- The foot of a lifting leg, lying across the chair and joining three struts to rubber floor pads.
- Datum: the leg's middle, on the line through the pads.
- Two strut clamps, 13 mm wide, sit on that line at 151 mm to either side. A third sits in the middle, parallel to the line but 68 mm off it. All are bored 25.4 mm.
- Pads for 25.4 mm round: a ring centred 214 mm out on the long side, and closed end caps centred 229 mm out on the short side and 396 mm on the long. The caps are 28 mm long with a 5 mm floor.
- Load: up to 1,700 N on the ring, or 350 N on the long end when the floor tilts.
- The shop's bender needs a 56 mm centre-line radius and 1.5 diameters of straight between bends.
- Wet floors. 200 a year.

One bent tube can meet all three clamps without a joint, so I take 25.4 × 2 mm tube in 6061, bent as T4 and aged to T6. The caps put its ends at 238 and 405 mm.

The middle rises 68 mm as an arch with four bends of 56 mm radius. At 49 degrees the sloping straights are 39 mm long, just over the 38.1 mm that the bender grips; at 50 degrees they would be too short. The top flat is also 39 mm, ample for its clamp. The arch ends 130 mm from the middle, so the outer clamps sit on straight tube.

The section modulus is 798 mm³. With 1,700 N on the ring, 56.5 mm beyond the clamp's edge, the stress is 120 MPa. With 350 N on the long end, at 238.5 mm, it is 105 MPa. That end would yield at about 920 N, so it is a stabiliser and no main support.

The part in build123d (millimetres):

```python
"""Foot tube. X runs along the pads' line from the tube's short end, Y toward the arch; the leg's middle is at X = 238."""

import math
from build123d import *

def sin(angle):
    return math.sin(math.radians(angle))


def cos(angle):
    return math.cos(math.radians(angle))


def step(point, length, angle):
    return (point[0] + length * cos(angle), point[1] + length * sin(angle))


def jog(offset, angle, radius):
    """An S-bend that shifts a tube sideways: its moves, and the length that it takes."""
    straight = (abs(offset) - 2 * radius * (1 - cos(angle))) / sin(angle)
    way = math.copysign(angle, offset)
    return [(way, radius), straight, (-way, radius)], 2 * radius * sin(angle) + straight * cos(angle)


ARCH_H = 68
ARCH_FLAT = 39
ARCH_ANGLE = 49
TUBE_BEND = 56  # the tightest that 25.4 tube bears
TUBE_D = 25.4
FOOT_WALL = 2
FOOT_SHORT = 238
FOOT_LONG = 405
ARCH_UP, ARCH_RUN = jog(ARCH_H, ARCH_ANGLE, TUBE_BEND)
FOOT_TUBE = [FOOT_SHORT - ARCH_RUN - ARCH_FLAT / 2, *ARCH_UP, ARCH_FLAT, *jog(-ARCH_H, ARCH_ANGLE, TUBE_BEND)[0], FOOT_LONG - ARCH_RUN - ARCH_FLAT / 2]


def centre_line(moves):
    """A bent tube's centre line from the origin along X: a number is a straight, a pair is (angle toward Y, radius)."""
    p, heading, edges = (0, 0), 0, []
    for move in moves:
        if isinstance(move, tuple):
            side = math.copysign(90, move[0])
            centre = step(p, move[1], heading + side)
            middle, end = (step(centre, move[1], heading - side + move[0] * part) for part in (0.5, 1))
            edges.append(Edge.make_three_point_arc(p, middle, end))
            heading += move[0]
        else:
            end = step(p, move, heading)
            edges.append(Edge.make_line(p, end))
        p = end
    return Wire(edges)


def bent(moves, d, wall):
    ring = Face(Wire.make_circle(d / 2, Plane.YZ), [Wire.make_circle(d / 2 - wall, Plane.YZ)])
    sweep(ring, centre_line(moves))


with BuildPart() as foot:
    bent(FOOT_TUBE, TUBE_D, FOOT_WALL)

result = foot.part
```
